- Clamps the outer ring of a thin crossed roller bearing, 80 × 96 × 8 mm, in a hub inside a robot's wrist.
- Datum: the bearing's upper face. The hub's rim stands 6 mm above it, with a 96 mm bore and eight M3 threads on a 103 mm circle.
- A shim of 0.2 to 0.8 mm, 0.5 mm nominal, lies under the bearing and moves it up or down. The ring must be clamped with any of them.
- A turning sleeve, 86 mm in diameter, passes through; its gear flares to 106 mm from 18 mm above the datum.
- The housing round it is 110 mm in bore.
- Gear loads of about 1.4 kN press the bearing down and tilt it.
- Runs in grease. 300 a year.

The retainer must press on the bearing and never on the hub, whichever shim is fitted. I make it a flanged ring with a nose that reaches down into the bore.

The nose is 6.5 mm long against the rim's 6 mm. With the nominal shim the flange stands 0.5 mm off the hub, and with the thinnest it still stands 0.2 mm off. So the eight M3 screws always load the ring.

The nose is 95.92 mm in diameter, free in the 96 mm bore. Its own bore is 90.6 mm: it bears on the outer ring only, and passes the turning sleeve with 2.3 mm to spare.

The flange is 109 mm in diameter, inside the 110 mm housing, and 4 mm thick because it bridges the gap at every screw. Its top is 10.5 mm above the datum, so 3 mm screw heads stay well below the gear.

C45 steel, turned and drilled in a jig, is enough; nothing rubs on it.

The part in build123d (millimetres):

```python
"""Bearing retainer. The bearing's upper face, the brief's datum, lies at z = -54 with the nominal shim; +z points up, away from the bearing."""

import math
from types import SimpleNamespace as Sizes
from build123d import *

def polar(radius, angle):
    return (radius * math.cos(math.radians(angle)), radius * math.sin(math.radians(angle)))


def circle_of(diameter, count, start=0.0):
    return [polar(diameter / 2, start + 360 * k / count) for k in range(count)]


CLEAR = {3: 3.4, 4: 4.5, 5: 5.5, 6: 6.6, 8: 9, 10: 11, 12: 13.5}
DRILL_POINT = 140
FIT = 0.02
LEAD = 0.5
SLEEVE_BEARING = (80, 96, 8)
SLEEVE_Z = -62
SHIM = 0.5  # nominal: a shim of 0.2 to 0.8 under the bearing sets the gear's place on its axis, and the retainer's screws follow it
J4_HUB_TOP = -48
SLEEVE_TOP = SLEEVE_Z + SLEEVE_BEARING[2]
RETAINER = Sizes(bore=45.3, rim=54.5, low=J4_HUB_TOP + SHIM, top=-43.5, holes=circle_of(103, 8))  # clamps the sleeve bearing's outer ring on its shim
OUTWARD = Rot(90, 0, 0)
HOME = Location()


def lift(z):
    return Pos(0, 0, z)


def broken(profile):
    """The corners of a turned profile; a third number chamfers that corner."""
    points = []
    for before, here, after in zip(profile[-1:] + profile, profile, profile[1:] + profile[:1]):
        if len(here) == 2:
            points.append(here)
            continue
        for other in (before, after):
            part = here[2] / math.dist(here[:2], other[:2])
            points.append((here[0] + (other[0] - here[0]) * part, here[1] + (other[1] - here[1]) * part))
    return points


def polygon(points, radius=0):
    with BuildSketch() as sketch:
        with BuildLine():
            Polyline(*points, close=True)
        make_face()
        if radius:
            fillet(sketch.vertices(), radius)
    return sketch.face()


def turned(profile, at=HOME, mode=Mode.ADD):
    """Revolves (radius, z) corners about the z axis of a frame."""
    revolve(at * OUTWARD * polygon(broken(profile)), Axis(at.position, Plane(at).z_dir), mode=mode)


def bored(profile, at, points=((0, 0),)):
    """Cuts a hole of this (radius, z) wall at each point of a frame."""
    tool = Solid.revolve(OUTWARD * polygon(broken([(0, profile[0][1]), *profile, *([(0, profile[-1][1])] if profile[-1][0] else [])])), 360, Axis.Z)
    add([at * Pos(*point) * tool for point in points], mode=Mode.SUBTRACT)


def drill_tip(diameter, depth, point=DRILL_POINT):
    return [(diameter / 2, -depth), (0, -depth - diameter / 2 / math.tan(math.radians(point / 2)))]


def drilled(at, points, diameter, depth, blind=False):
    bored([(diameter / 2, 0), *drill_tip(diameter, depth)[:1 + blind]], at, points)


def retainer_profile():
    nose = SLEEVE_BEARING[1] / 2 - 2 * FIT
    return [(RETAINER.bore, SLEEVE_TOP), (nose, SLEEVE_TOP, 0.3), (nose, RETAINER.low), (RETAINER.rim, RETAINER.low), (RETAINER.rim, RETAINER.top, LEAD),
            (RETAINER.bore, RETAINER.top, LEAD)]


with BuildPart() as part:
    turned(retainer_profile())
    drilled(lift(RETAINER.top), RETAINER.holes, CLEAR[3], RETAINER.top - RETAINER.low)

result = part.part
```
